- Job: the body of a servo motor. It holds the wound stator, joins both end shields and sheds about 190 W to still air.
- Datum: front face and shaft axis, y up.
- Stator: steel, 178.33 (-0.06/+0.065) across, from 56 to 256 behind the face. It reacts 148 N m, with everything at up to 140 °C. Its winding heads are 174 across.
- Shields: joint faces 361 apart; spigots 178.9 (front) and 175.9 (rear), 10 long, with O-rings. Four M8 each on a 200 circle, 54° (front) and 36° (rear) from horizontal.
- On top: a connector 68 wide with M5 screws 262.5 and 314.5 back, 22 either side. Leads rise 280 back. A 7 x 10 brake plug enters 311 back, 7 to one side; an M5 earth lug sits 6.5 to the other.
- Two M8 lifting eyes, 36 high, for 49 kg.
- Room: 220 square.
- 3,000 a year, later also in shorter lengths.

Several lengths are coming, so I extrude one profile in 6063-T6 and saw it. It is 191 square, with 24 grooves 5 wide and 6 deep for cooling surface.

The 173 bore is turned to 178 JS7 for a shrink fit of 0.33. At 140 °C aluminium outgrows the steel by 0.244 (23.4 against 12 millionths per kelvin), so 0.086 still grips at mid tolerance. The smallest stator in the widest bore keeps only 0.006: about 0.13 MPa, which at a friction of 0.1 holds some 130 N m and misses the 148. The bore's tolerance must therefore change from JS7 to N7 (-0.012/-0.052). That keeps at least 0.038, which holds some 800 N m. The tightest pair, 0.447 when cold, pulls the 6.5 wall to about 145 MPa, under the 170 at which 6063-T6 may yield, and with the housing at 150 °C the bore still clears a cold stator by 0.09. The wall over the stator is 6.5 at the middle of each face. Behind the stator the bore steps to 176, and this 1 mm shoulder stops it during the hot push.

The corners are recessed to 65 from the axis. Solid metal beside them takes the M8 threads, 22 deep, with 2.2 left to the recess wall. The eyes stand in the upper recesses, so their rings end 101 above the axis.

A 34 square window with 9 radii passes the leads, and a 14 hole the brake plug. The earth lug gets a milled seat 0.3 deep, masked from the paint.

CAD program (CadQuery, mm):

```python
"""Housing. z = 0 is the front face, y points to the connector.

EYES, STACK_FRONT, STACK_REAR and the names in _X count from the motor's flange face, 16 ahead of z = 0.
"""

import math
import cadquery as cq

FLANGE_T = 16
HOUSING = 191
HOUSING_L = 361
RECESS, RECESS_R = 65, 13
GROOVES, GROOVE_W, GROOVE_DEPTH = (39.5, 50, 59), 5, 6
RIB_R = 0.8
FRONT_SEAT_D, STATOR_D, REAR_SEAT_D = 179, 178, 176
FRONT_SEAT_L = 14
SHIELD_PCD = 200
REAR_SCREW_ANGLES = (36, 144, 216, 324)
FRONT_SCREW_ANGLES = (54, 126, 234, 306)
SHIELD_THREAD_L = 22
EYES = ((-257, -84, 0), (-77, 84, 40))  # x, y and the angle at which the ring comes to rest; it turns clear of the recess's wall
EYE_SEAT_D, EYE_SEAT, EYE_THREAD_L = 21, RECESS - 0.3, 15
WINDOW_X, WINDOW, WINDOW_R = -300, 34, 9
EARTH_X, EARTH_Y, EARTH_SEAT_W = -327, 6.5, 12
BARE_SEAT = 0.3  # depth of the seats that carry earth current; they are masked from the paint
BRAKE_PLUG_X, BRAKE_PLUG_Y, BRAKE_PLUG_HOLE = -327, -7, 14
PITCH = {2.5: 0.45, 3: 0.5, 4: 0.7, 5: 0.8, 6: 1, 8: 1.25, 12: 1.75}
STACK_FRONT = -72
STACK_L = 200
STACK_REAR = STACK_FRONT - STACK_L
CONNECTOR_X = -341.5
BASE_SCREWS = [(x, y) for x in (11, 63) for y in (-22, 22)]


def polar(radius, angle):
    return radius * math.cos(math.radians(angle)), radius * math.sin(math.radians(angle))


def rise(length, angle):
    return length * math.tan(math.radians(angle))


def section(*points):
    """Half of a round piece's section, as (radius, z)."""
    return cq.Workplane("XZ").polyline(points).close()


def drill_depth(d, thread):
    """Full-diameter depth of a blind tap hole: three pitches beyond the thread."""
    return thread + 3 * PITCH[d]


def tapped_hole(d, thread):
    """A blind tapped hole that goes down from z = 0, with its tap drill's point."""
    core, depth = (d - PITCH[d]) / 2, drill_depth(d, thread)
    half = section((0, 0), (d / 2, 0), (d / 2, -thread), (core, -thread), (core, -depth), (0, -depth - rise(core, 20)))
    return half.revolve(360, (0, 0, 0), (0, 1, 0))


REAR_SCREWS = [polar(SHIELD_PCD / 2, a) for a in REAR_SCREW_ANGLES]
FRONT_SCREWS = [polar(SHIELD_PCD / 2, a) for a in FRONT_SCREW_ANGLES]
CONNECTOR_TAPS = [(CONNECTOR_X + x, y) for x, y in BASE_SCREWS] + [(EARTH_X, EARTH_Y)]


def housing_extrusion():
    """The extrusion: a square with recessed corners and three grooves on either side of each flat band."""
    half = HOUSING / 2
    recesses = (
        cq.Workplane("XY")
        .pushPoints([(x, y) for x in (-half, half) for y in (-half, half)])
        .rect(2 * (half - RECESS), 2 * (half - RECESS))
        .extrude(-HOUSING_L)
        .edges("|Z").fillet(RECESS_R)
    )
    grooves = (
        cq.Workplane("XY")
        .pushPoints([(x, side * at) for x in (-half, half) for at in GROOVES for side in (-1, 1)])
        .rect(2 * GROOVE_DEPTH, GROOVE_W)
        .extrude(-HOUSING_L)
        .edges("|Z").fillet(1.5)
    )
    return (
        cq.Workplane("XY")
        .rect(HOUSING, HOUSING)
        .extrude(-HOUSING_L)
        .cut(recesses)
        .cut(grooves)
        .cut(grooves.rotate((0, 0, 0), (0, 0, 1), 90))
        .edges("|Z")
        .filter(lambda e: max(abs(e.Center().x), abs(e.Center().y)) > half - 0.01)
        .fillet(RIB_R)
    )


HOUSING_BORE = [
    (FRONT_SEAT_D / 2 + 0.8, 0), (FRONT_SEAT_D / 2, -1.5), (FRONT_SEAT_D / 2, -FRONT_SEAT_L), (STATOR_D / 2, -FRONT_SEAT_L - 2),
    (STATOR_D / 2, STACK_REAR + FLANGE_T), (REAR_SEAT_D / 2, STACK_REAR + FLANGE_T),
    (REAR_SEAT_D / 2, 1.5 - HOUSING_L), (REAR_SEAT_D / 2 + 0.8, -HOUSING_L)]

top = cq.Plane(origin=(0, HOUSING / 2, FLANGE_T), xDir=(0, 0, 1), normal=(0, 1, 0))
eye_plane = cq.Plane(origin=(0, EYE_SEAT, FLANGE_T), xDir=(0, 0, 1), normal=(0, 1, 0))

bore = section((0, 0), *HOUSING_BORE, (0, -HOUSING_L)).revolve(360, (0, 0, 0), (0, 1, 0))

front_hole = tapped_hole(8, SHIELD_THREAD_L).val()
rear_hole = tapped_hole(8, SHIELD_THREAD_L).mirror("XY").val()
front_holes = cq.Workplane("XY").pushPoints(FRONT_SCREWS).eachpoint(lambda loc: front_hole.moved(loc), True)
rear_holes = (
    cq.Workplane("XY", origin=(0, 0, -HOUSING_L))
    .pushPoints(REAR_SCREWS)
    .eachpoint(lambda loc: rear_hole.moved(loc), True)
)

# window for the leads, threads for the connector and the earth lug, hole for the brake's plug
window = cq.Workplane(top).center(WINDOW_X, 0).rect(WINDOW, WINDOW).extrude(-15).edges("|Y").fillet(WINDOW_R)
connector_taps = cq.Workplane(top).pushPoints(CONNECTOR_TAPS).circle(5 / 2).extrude(-15)
brake_plug_hole = cq.Workplane(top).center(BRAKE_PLUG_X, BRAKE_PLUG_Y).circle(BRAKE_PLUG_HOLE / 2).extrude(-15)

# bare seat for the earth lug
earth_seat = (
    cq.Workplane(top)
    .center((EARTH_X + WINDOW_X) / 2, EARTH_Y)
    .slot2D(WINDOW_X - EARTH_X + EARTH_SEAT_W, EARTH_SEAT_W)
    .extrude(-BARE_SEAT)
)

eye_points = [(x, y) for x, y, _ in EYES]
eye_hole = tapped_hole(8, EYE_THREAD_L).val()
eye_seats = cq.Workplane(eye_plane).pushPoints(eye_points).circle(EYE_SEAT_D / 2).extrude(5)
eye_holes = cq.Workplane(eye_plane).pushPoints(eye_points).eachpoint(lambda loc: eye_hole.moved(loc), True)

housing = (
    housing_extrusion()
    .cut(bore)
    .cut(front_holes)
    .cut(rear_holes)
    .cut(window)
    .cut(connector_taps)
    .cut(brake_plug_hole)
    .cut(earth_seat)
    .cut(eye_seats)
    .cut(eye_holes)
)

result = housing
```
